- One of two lengthwise members at the top of a small tracked robot's frame. It carries the user's deck.
- Datum: middle of the underside, y along the rail.
- Below at y = 0: a support 30 mm wide, with M3 clearance holes at y = ±7.
- Below at y = ±47: two cross members 20 mm wide, each with one M3 clearance hole.
- All four screws come from below on the centre line and reach up to 5.7 mm into the rail.
- Each support has a shoulder 0.7 mm high, 2.5 mm inboard of the screw line, and a ledge reaching 3 mm outboard of it.
- Above: a deck with M3 screws at y = ±23.
- Load: 20 N anywhere, the ends included.
- Room: 200 mm long, 20 mm high.
- Dry indoor use; 4,000 a year.

The shoulders and ledges suit a bar 5 mm thick with its holes on the centre line. That leaves 1 mm of wall on each side of an M3 thread. I take 11.11 mm flat bar in 6061-T6 aluminium, sawn to 180 mm.

Six blind holes, four below and two on top, are drilled 8 mm deep and tapped 6.5 mm, which covers the 5.7 mm screw reach. The upper and lower holes stand at different places along the bar, so they never meet.

The worst load is 20 N at one end, 67 mm from a deck hole. That is 1,340 N mm on a section modulus of about 50 mm³, or 27 MPa, a tenth of the alloy's yield.

Both ends are milled down to 9 mm high beyond y = ±67.5, with 3 mm corner radii, in steps open to the cutter. Four 5 mm cross holes lie near the ends. The holes are made in a jig and the rail is anodised.

The part in OpenSCAD (millimetres):

```openscad
// Rail.

$fn = 96;

RAIL_L = 180;
RAIL_T = 5;
RAIL_H = 11.11;
RAIL_STEP_Y = 67.5;
RAIL_END_H = 9;
RAIL_END_R = 3;
RAIL_HOLES_Y = [63, 72];
RAIL_HOLE_Z = 4.9;
RAIL_HOLE_D = 5;
DECK_Y = 23;
RAIL_TAP = 6.5;
RAIL_DRILL = 8;
BAR_Y = 47;
BRACKET_SCREW_Y = 7;
RAIL_SCREWS_Y = [-BAR_Y, -BRACKET_SCREW_Y, BRACKET_SCREW_Y, BAR_Y];

eps = 0.01;

// Side view: y to the right, z up
module rail_profile() {
    hull() {
        translate([-RAIL_L / 2, 0])
            square([RAIL_L, RAIL_END_H - RAIL_END_R]);
        for (s = [-1, 1])
            translate([s * (RAIL_L / 2 - RAIL_END_R), RAIL_END_H - RAIL_END_R])
                circle(r = RAIL_END_R);
    }
    translate([-RAIL_STEP_Y, 0])
        square([2 * RAIL_STEP_Y, RAIL_H]);
}

// Blind M3 hole, going up from z = 0
module screw_hole() {
    for (hole = [[3, RAIL_TAP], [2.5, RAIL_DRILL]])
        translate([0, 0, -eps])
            cylinder(d = hole[0], h = hole[1] + eps);
}

module rail() {
    difference() {
        rotate([90, 0, 90])
            linear_extrude(height = RAIL_T, center = true)
                difference() {
                    rail_profile();
                    for (y = RAIL_HOLES_Y, s = [-1, 1])
                        translate([s * y, RAIL_HOLE_Z])
                            circle(d = RAIL_HOLE_D);
                }

        // Blind M3 holes: four below for the frame, two on top for a deck
        for (y = RAIL_SCREWS_Y)
            translate([0, y, 0])
                screw_hole();
        for (y = [-DECK_Y, DECK_Y])
            translate([0, y, RAIL_H])
                mirror([0, 0, 1])
                    screw_hole();
    }
}

rail();
```
